Design the right side plate of a tilting head on a welding positioner. It hangs on the pivot and carries the tilt clamp.

Datum: the tilt axis, x to the rear, y toward the table. A bronze bush, 32 mm across and 9.5 mm long under its flange, presses in at the origin from outside. At (66, 0) sits a 16 mm clamp stud with a 22 mm countersunk head on the inside. Round it, on the outside, is a friction disc 50 mm across and 4 mm thick, which must stand 3 mm proud. The head's top plate, 20 mm thick, butts against the inner face with its underside at y = 47. Its side runs from x = -50 to 84, and may overhang this part a little at the rear, where the weld goes round its end. A plate below bolts to the edge at y = -43.5, with M5 screws at x = ±30.

When tilting, the rear must stay within 99 mm of the axis, and the lower front within 77 mm.

Loads: 5.3 kN on the bush, 9 kN of clamp pull, and 275 N m about the axis. 400 a year.

10 mm S235 plate suits every joint here: it backs the full length of the bush, takes M5 threads in its edge and is easy to weld. The outline is laser cut. Bush bore, stud hole and disc pocket are machined.

The outline follows what the plate carries. Its rear edge is at x = 93, rounded by 28 and 25 mm, which just encloses the disc and stays clear of the fixed frame. The lower front corner is rounded by 15 mm and keeps about 68 mm from the axis. The upper edge is at y = 57. That is 10 mm above the top plate's underside, and gives the weld a step to lie in.

The disc sits in a pocket 50.2 mm across and 1 mm deep. Its rim helps the bond carry the sideways force. A 90 degree countersink on the inside takes the stud's head, so the clamp pull bears on metal and doesn't depend on a press fit.

The two edge threads are 12 mm deep.

The model, in build123d:

```python
"""Right cheek."""

from build123d import *

PITCH, TAP_DRILL = {4: 0.7, 5: 0.8, 6: 1, 8: 1.25, 10: 1.5, 12: 1.75}, {4: 3.3, 5: 4.2, 6: 5, 8: 6.8, 10: 8.5}  # ISO 261, coarse
BUSH_D = 32
CLAMP_R = 66
CLAMP_STUD = 16
DISC_D = 50
DISC_SUNK = 1
DISC_PLAY = 0.2
STUD_HEAD_D = 22
HOUSING_Z = 43.5
CHEEK_T = 10
CHEEK_FRONT, CHEEK_LOW, CHEEK_HIGH = -60, -HOUSING_Z, 57
CHEEK_CORNERS = [(CHEEK_FRONT, CHEEK_LOW, 15), (56, CHEEK_LOW, 10), (93, -16, 28), (93, 18, 25), (78, CHEEK_HIGH, 5), (CHEEK_FRONT, CHEEK_HIGH, 3)]  # they pass the fixed frame as the head tilts
PLATE_SCREW = 5
PLATE_THREAD = 12
PLATE_SCREW_Y = (-30, 30)


def circles(piece, d):
    """The round edges of that diameter, from the lowest up."""
    return piece.edges().filter_by(GeomType.CIRCLE).filter_by(lambda edge: abs(edge.radius - d / 2) < 0.001).sort_by(Axis.Z)


def drilled_depth(d, thread):
    return thread + 2 * PITCH[d]


def tapped_hole(d, thread):
    """A blind thread, with its tap drill running on past it."""
    Hole(d / 2, thread)
    Hole(TAP_DRILL[d] / 2, drilled_depth(d, thread))


def rounded(corners):
    """A flat outline from (x, y, radius) corners."""
    with BuildSketch() as outline:
        Polygon(*[(x, y) for x, y, _ in corners], align=None)
        for x, y, radius in corners:
            if radius:
                fillet(outline.vertices().sort_by_distance((x, y, 0))[0], radius)
    return outline.sketch


def cheek_flat():
    return rounded(CHEEK_CORNERS)


right = True

with BuildPart() as plate:
    extrude(cheek_flat(), CHEEK_T)
    Hole(BUSH_D / 2)
    chamfer(circles(plate, BUSH_D)[-1 if right else 0], 0.5)
    with Locations(*[Location((y, CHEEK_LOW, CHEEK_T / 2), (90, 0, 0)) for y in PLATE_SCREW_Y]):
        tapped_hole(PLATE_SCREW, PLATE_THREAD)
    if right:
        with Locations((CLAMP_R, 0, CHEEK_T)):
            Hole((DISC_D + DISC_PLAY) / 2, DISC_SUNK)
        with Locations(Location((CLAMP_R, 0, 0), (180, 0, 0))):
            CounterSinkHole(CLAMP_STUD / 2, STUD_HEAD_D / 2, counter_sink_angle=90)

result = plate.part
```
